Please design the outer band of a motor's rotor. It carries the magnets on its inside and closes their magnetic circuit.

Lengths run forward from the shoulder of the aluminium ring that holds the band's rear end:
- that ring has a spigot 103.1 mm across and 4.5 mm long; its shoulder is 107.5 mm outside;
- 42 magnets, 24 mm long and 5.9 mm wide, lie from 3.5 to 27.5 mm, with their backs on a 102.94 mm diameter and poles alternating. They give about 0.95 T in the air gap;
- fixed cables cross in front at 32.5 mm.

The outside is open to the air of the limb, from -20 to 50 °C. The band turns at up to 1,680 rpm. 1,500 a year.

The band has to conduct flux, so it is mild steel, S235, turned from tube.

Half of each magnet's flux turns to either side. With a wall of 2.25 mm that gives 0.5 × 5.9 × 0.95 / 2.25 = 1.25 T, which mild steel carries without saturating.

One straight bore of 103 mm serves both neighbours. It leaves 0.03 mm behind the magnets for adhesive, and 0.1 mm of interference on the ring's spigot. Heating the band by 130 K opens it by 12e-6 × 103 × 130 = 0.16 mm, so it drops on.

At 30 mm long it covers the magnets with 2.5 mm to spare in front and still clears the cables by 2.5 mm. The outside is 107.5 mm, flush with the ring. It is coated against rust on the outside only, so the magnets are bonded to bare steel.

CAD program (build123d, mm):

```python
"""Rotor band. z runs to the rear: the ring's shoulder is at z = 38.5, and the brief's lengths run from there toward -z, to the band's front end at z = 8.5."""

import math
from build123d import *

OUTER_D = 107.5
EDGE = 0.3
BAND_Z, BAND_END_Z, BAND_BORE = 8.5, 38.5, 103
BAND_EDGE = 0.2


def broken(corners):
    """(diameter, z) points from (diameter, z[, chamfer]) corners."""
    points = []
    for k, (d, z, *size) in enumerate(corners):
        if not size:
            points.append((d, z))
        for d2, z2, *_ in (corners[k - 1], corners[(k + 1) % len(corners)]) if size else ():
            share = size[0] / math.hypot((d2 - d) / 2, z2 - z)
            points.append((d + (d2 - d) * share, z + (z2 - z) * share))
    return points


def section(corners):
    """Half section of a turned piece."""
    with BuildSketch(Plane.XZ) as half:
        with BuildLine():
            Polyline([(d / 2, z) for d, z in broken(corners)], close=True)
        make_face()
    return half.sketch


with BuildPart() as band:
    revolve(section([(BAND_BORE, BAND_Z, BAND_EDGE), (OUTER_D, BAND_Z, BAND_EDGE), (OUTER_D, BAND_END_Z), (BAND_BORE, BAND_END_Z, EDGE)]), Axis.Z)

result = band.part
```
